- Job: tie together the two feet under each side wall of a robot's nylon skull, and give that open edge a hard underside to grip when the skull is drawn off.
- Datum: the head's middle line, at the level of the feet's undersides; x forward, y sideways, mm.
- Feet: at x = 13 and 28, y = 47, each with a hole 9 mm deep for a 2.9 × 9.5 thread-cutting screw, head 5.5 mm across.
- A neck column 25 mm thick stands at the origin, and an 8 mm rod at x = 20, y = 11.5. The head tilts ±20° about a fore-and-aft axis 18 mm above the datum. At least 15 mm must stay free beside both, for a finger.
- Load: a hand's pull, about 50 N.
- Quantity: 12 a year, for left and right.

The tilting head swings this part toward the neck, so it must be narrow. I make it a strip 9 mm wide. Its inner edge is then at y = 42.5, 27 mm from the rod with the head upright and about 17 mm at full tilt. The width still leaves 1.75 mm beside each screw head, 1.25 mm of it flat.

The strip is 29 mm long and covers both feet, with 2 mm corner radii so that its corners don't scratch a hand. The laser leaves the long edges, on which the fingers pull, square and sharp enough to cut, so the whole outline is broken by 0.5 mm on both faces before the strip is anodised. The rims of the holes stay square, as the screw heads and the feet cover them. Two plain 3.4 mm holes on its middle line let it serve left and right.

It is cut from 3 mm aluminium sheet by laser and anodised black. A pull of 50 N midway between the screws gives 50 × 15/4 = 188 N mm over the 12.9 mm³ that the broken edges leave, or 15 MPa. With that thickness, 6.5 mm of each screw is left to bite in the nylon, and its tip stays clear of the bottom of the 9 mm hole.

CAD program (build123d, mm):

```python
"""Skull plate. x is as in the brief; y = 0 is the line of the screws, 47 from the head's middle line, and z = 0 the plate's underside, 3 below the feet."""

import math
from functools import cache
from build123d import *

SKULL_FEET = (13, 28)
SKULL_PLATE_T = 3
SKULL_PLATE_BREAK = 0.5  # takes the laser's sharp edge off the outline, where fingers pull
SKULL_PLATE = [(34, -4.5, 2), (34, 4.5, 2), (5, 4.5, 2), (5, -4.5, 2)]  # one under each wall, which leaves a finger's room beside the column in every pose
CLEAR = {2: 2.4, 3: 3.4, 4: 4.5, 5: 5.5}
X, Y, Z = Vector(1, 0, 0), Vector(0, 1, 0), Vector(0, 0, 1)
CUT = Mode.SUBTRACT
sin = lambda angle: math.sin(math.radians(angle))
cos = lambda angle: math.cos(math.radians(angle))


def at(origin, z=Z, x=None):
    return Location(Plane(origin, x or (X if abs(Vector(z).X) < 0.9 else Y), z))


def outline(corners):
    """A face through corners (u, v), or (u, v, radius) where one is rounded."""
    points, bends = [Vector(*c[:2]) for c in corners], []
    for k, (p, corner) in enumerate(zip(points, corners)):
        a, b = (points[k - 1] - p).normalized(), (points[(k + 1) % len(points)] - p).normalized()
        half, r = a.get_angle(b) / 2, corner[2] if len(corner) > 2 else 0
        bends += [(p + a * r * cos(half) / sin(half), p + (a + b).normalized() * (r / sin(half) - r), p + b * r * cos(half) / sin(half)) if r else (p,)]
    edges = []
    for before, here in zip(bends[-1:] + bends, bends):
        edges += [Edge.make_line(before[-1], here[0])] if (before[-1] - here[0]).length > 1e-6 else []
        edges += [Edge.make_three_point_arc(*here)] if len(here) > 1 else []
    return Face(Wire(edges))


def rod(start, along, d, long):
    return Solid.make_cylinder(d / 2, long, Plane(at(start, along)))


def piece(builder):
    """The finished piece; chips that its cuts have freed are dropped."""
    return Part([max(builder.part.solids(), key=lambda s: s.bounding_box(optimal=False).diagonal)])


@cache
def make_skull_plate():
    with BuildPart() as p:
        extrude(outline(SKULL_PLATE), SKULL_PLATE_T, dir=Z)
        chamfer(p.edges().filter_by(Axis.Z, reverse=True), SKULL_PLATE_BREAK)  # before the holes, whose rims stay square
        add([rod((x, 0, 0), Z, CLEAR[3], SKULL_PLATE_T) for x in SKULL_FEET], mode=CUT)
    return piece(p)


result = make_skull_plate()
```
